Three cable receptacles are screwed to the flat front of a motor's connector box and must be sealed against dust. Their centres lie in one row, at −28, 3.3 and 31.2 mm from the box's middle. The first two have flanges 31 mm square, rear shells just under 22 mm across, and M2.5 screws on a 24.6 mm square. The third has a 24 mm flange, a shell just under 13 mm and screws on an 18.3 mm square. The front is 88 mm wide. Oil mist is likely, and 10,000 motors are built a year.

The flanges stand only 0.3 to 0.4 mm apart, so one gasket under all three replaces three loose ones and cannot be fitted crooked. It is cut from 1 mm nitrile sheet, which stands oil mist, on a steel-rule die.

The outline follows the row of flanges: 86.7 mm long, 31 mm high under the two large ones and 24 mm under the small one. Almost nothing shows beyond their edges.

Two 22 mm holes and one of 13 mm let the shells through. The twelve screws pass 3 mm holes, which clear M2.5 by 0.25 mm all round. At least 3.7 mm of rubber remains between neighbouring screw holes, but only 1.7 mm between the large flanges' screw holes and the edge, and 1.35 mm at the small flange. The gasket would tear there first, so it is picked up by its broad middle, not by its corners. Tightened to 0.8 mm, it takes up small unevenness in the flanges.

CAD program (build123d, mm):

```python
"""Receptacle gasket."""

from math import dist
from build123d import *

THICK_GASKET = 1
SHELLS = {16: dict(barrel=25.4, root=27, back=22, flange=31, screws=24.6), 10: dict(barrel=15, root=16.6, back=13, flange=24, screws=18.3)}
BRAKE_Y, POWER_Y, FEEDBACK_Y, RECEPTACLE_H = 31.2, 3.3, -28, 16.7
RECEPTACLES = [(10, BRAKE_Y), (16, POWER_Y), (16, FEEDBACK_Y)]
SHELL_SCREWS = [(y + i * SHELLS[size]["screws"] / 2, RECEPTACLE_H + j * SHELLS[size]["screws"] / 2) for size, y in RECEPTACLES for i in (1, -1) for j in (1, -1)]


def outline(corners, plane=Plane.XY):
    """A face through corners (x, y) or (x, y, radius)."""
    points = [tuple(c[:2]) for c in corners]
    if sum(a[0] * b[1] - a[1] * b[0] for a, b in zip(points, points[1:] + points[:1])) < 0:
        points.reverse()
    with BuildSketch(plane) as sketch:
        Polygon(*points, align=None)
        for radius in sorted({c[2] for c in corners if len(c) > 2}):
            rounded = [c[:2] for c in corners if c[2:] == (radius,)]
            fillet([v for v in sketch.vertices() if any(dist((v.X, v.Y), c) < 1e-6 for c in rounded)], radius)
    return sketch.sketch


def mirrored(half):
    return [*half, *((x, -y, *r) for x, y, *r in reversed(half))]


def receptacle_gasket_outline():
    large, small = SHELLS[16]["flange"] / 2, SHELLS[10]["flange"] / 2
    return mirrored([(FEEDBACK_Y - large, large, 2), (POWER_Y + large, large, 2), (POWER_Y + large, small, 1), (BRAKE_Y + small, small, 2)])


with BuildPart() as gasket:
    extrude(outline(receptacle_gasket_outline()), amount=THICK_GASKET)
    for size, y in RECEPTACLES:
        with Locations((y, 0)):
            Hole(SHELLS[size]["back"] / 2)
    with Locations(*[(y, z - RECEPTACLE_H) for y, z in SHELL_SCREWS]):
        Hole(1.5)

result = gasket.part
```
